A sleeve slides and twists on a tube, and one removable part must keep it on and limit its twist. Radii are from the common axis.

- Sleeve: wall from 18 to 22.1 mm, tapped M6 × 0.5, with an 8 mm spot face at 22.1 mm.
- Tube: wall from 15.1 to 17.5 mm, with a window. A 5.3 mm round tip meets its flanks at 15° of twist each way, and its top edge when the sleeve is fully out.
- Inside the tube a spring moves, 14.7 mm in radius; don't touch it.
- Load on the tip: 2.3 kN sideways at proof torque, and light knocks at each step.
- Nothing beyond a radius of 25 mm.
- Undone with a hand key for service; rain and sweat. 1,500 a year.

The tip works as a short pin in shear: 2.3 kN / 22 mm² = 104 MPa at 5.3 mm. Bending where it leaves the sleeve adds about 260 MPa. Stainless 420, hardened and tempered tough, takes both and resists sweat.

The tip is plain, because a thread would chew the window's edges. It ends at a radius of 15.2 mm, so it crosses almost the whole tube wall and stays 0.5 mm clear of the spring. The thread runs through the sleeve's 4.1 mm wall. A 0.8 mm relief under the head lets the head seat flat on the spot face, which sets the tip's depth. The screw is set with threadlocker and tightened to 2.5 N m, so that the knocks don't work it loose and let the sleeve come off; a hand key still undoes it.

The head is 7.5 mm wide and 2.2 mm high, so it ends at 24.3 mm. It has a rounded rim and a broached 2.5 mm hexagon socket, 1.5 mm deep. The fine thread, the plain tip and the low head fit no stock screw, so it is turned from bar.

CAD program (CadQuery, mm):

```python
"""Stop screw. z is its own axis and points outward; z = 0 is the underside of the head, 22.1 mm from the common axis."""

import math

import cadquery as cq

CHIP_ROOM = 0.5
STOP_HEAD_D = 7.5
STOP_HEAD_H = 2.2
STOP_SEAT = 22.1
STOP_KEY = 2.5
STOP_KEY_DEPTH = 1.5
STOP_HEAD_R = 0.5
STOP_THREAD = 6
STOP_THREAD_L = 4.2
STOP_TIP_D = 5.3
STOP_TIP_R = 15.2
STOP_RELIEF_D = 5.3
STOP_RELIEF_W = 0.8
STOP_TIP = STOP_TIP_R - STOP_SEAT
STOP_SHANK = [(STOP_TIP_D - 0.2, STOP_TIP), (STOP_TIP_D, STOP_TIP + 0.1), (STOP_TIP_D, -STOP_THREAD_L - 0.35), (STOP_THREAD, -STOP_THREAD_L), (STOP_THREAD, 0), (STOP_HEAD_D, 0)]


def turned(*outline):
    """A half section through points (diameter, z), revolved about the z axis."""
    return (
        cq.Workplane("XZ")
        .polyline([(d / 2, z) for d, z in outline])
        .close()
        .revolve(360, (0, 0, 0), (0, 1, 0))
    )


def key_socket(af, depth):
    """A broached hexagon socket with its pilot hole, from z = 0 down."""
    pilot = cq.Workplane("XY").circle(af / 2).extrude(-(depth + CHIP_ROOM))
    return cq.Workplane("XY").polygon(6, af / math.cos(math.pi / 6)).extrude(-depth).union(pilot)


relief = cq.Workplane("XY").circle(STOP_HEAD_D / 2).circle(STOP_RELIEF_D / 2).extrude(-STOP_RELIEF_W)

result = (
    turned((0, STOP_TIP), *STOP_SHANK, (STOP_HEAD_D, STOP_HEAD_H), (0, STOP_HEAD_H))
    .faces(">Z")
    .edges()
    .fillet(STOP_HEAD_R)
    .cut(relief)
    .cut(key_socket(STOP_KEY, STOP_KEY_DEPTH).translate((0, 0, STOP_HEAD_H)))
)
```
